- Squeezes two copper contact jaws onto a pin, so that the joint stays cool at 40 A for the life of the building.
- Heights are from the floor of the plastic pocket that it lies in.
- The jaws are 0.8 mm thick and 5 mm high, centred 5 mm up. Over their outer faces they measure 4.1 mm empty and 4.6 mm with the pin in.
- Wanted: 10 to 15 N on each jaw with the pin in, and some grip without it.
- The jaws are pressed down into place from above, after this part.
- The pocket is 7.3 mm wide at its rim and 7.1 mm at its floor. Two sills 1.2 mm high stand 6.9 mm apart along it.
- The plastic must carry none of the squeeze.
- 80,000 a year.

A U of spring steel closes the force on itself, so the pocket only has to locate it. At 6.5 mm long it drops between the sills with 0.2 mm at each end. The bends bring its foot in to 6.5 mm wide, and the pin spreads the foot to about 6.7 mm and the flares to about 6.8 mm, so it clears the pocket's walls.

The legs lean in to a waist at the jaws' mid-height, about 3.76 mm apart when free. Empty jaws already spread each leg by 0.17 mm, and the pin makes it 0.42 mm. In 0.3 mm sheet I estimate 12 N, to be confirmed by test. The leg's foot then sees 12 x 4.85 / 0.0975 = 600 MPa. That calls for spring-hard 301 stainless, which also needs no plating.

Above the waist the legs flare out again to a mouth of 5 mm, which leads the jaws in from above if the clip is no more than 0.45 mm off the middle. A foot 5.8 mm wide could lie about 0.6 mm off, where a jaw would land on a flare's tip. At 6.5 mm the foot can lie only 0.3 mm off, which leaves 0.15 mm for the tool that presses the jaws in. All bends have an inside radius of 1.2 mm, four thicknesses, because hard strip cracks on tight ones. It is cut from narrow strip and formed on a multi-slide, flares first.

CAD program (build123d, mm):

```python
"""Pressure clip. Its waist presses the jaws together at the height of the pin."""

from build123d import *

CONTACT_T = 0.8
CONTACT_H = 7.5
JAW_W = 5
JAW_GAP = 2.5
CLIP_T, CLIP_R, CLIP_L, CLIP_W, CLIP_H, CLIP_PRESS = 0.3, 1.2, 6.5, 7.6, 7, 0.25  # CLIP_W is over sharp corners: bent, the foot is 6.5 wide and centres the clip in its pocket
CLIP_LEG = [((CLIP_W - CLIP_T) / 2, CLIP_T / 2), ((JAW_GAP + CLIP_T) / 2 + CONTACT_T - CLIP_PRESS, CONTACT_H - JAW_W / 2),
            (JAW_GAP / 2 + CONTACT_T + 2 * CLIP_T, CLIP_H)]
CLIP_LINE = [(-y, z) for y, z in CLIP_LEG[::-1]] + CLIP_LEG


def strip_section(line, t, r):
    """Bent strip, seen on its edge."""
    with BuildSketch() as section:
        with BuildLine():
            FilletPolyline(*line, radius=r + t / 2)
        trace(line_width=t)
    return section.sketch


with BuildPart() as clip:
    with BuildSketch(Plane.YZ):
        add(strip_section(CLIP_LINE, CLIP_T, CLIP_R))
    extrude(amount=CLIP_L / 2, both=True)

result = clip.part
```
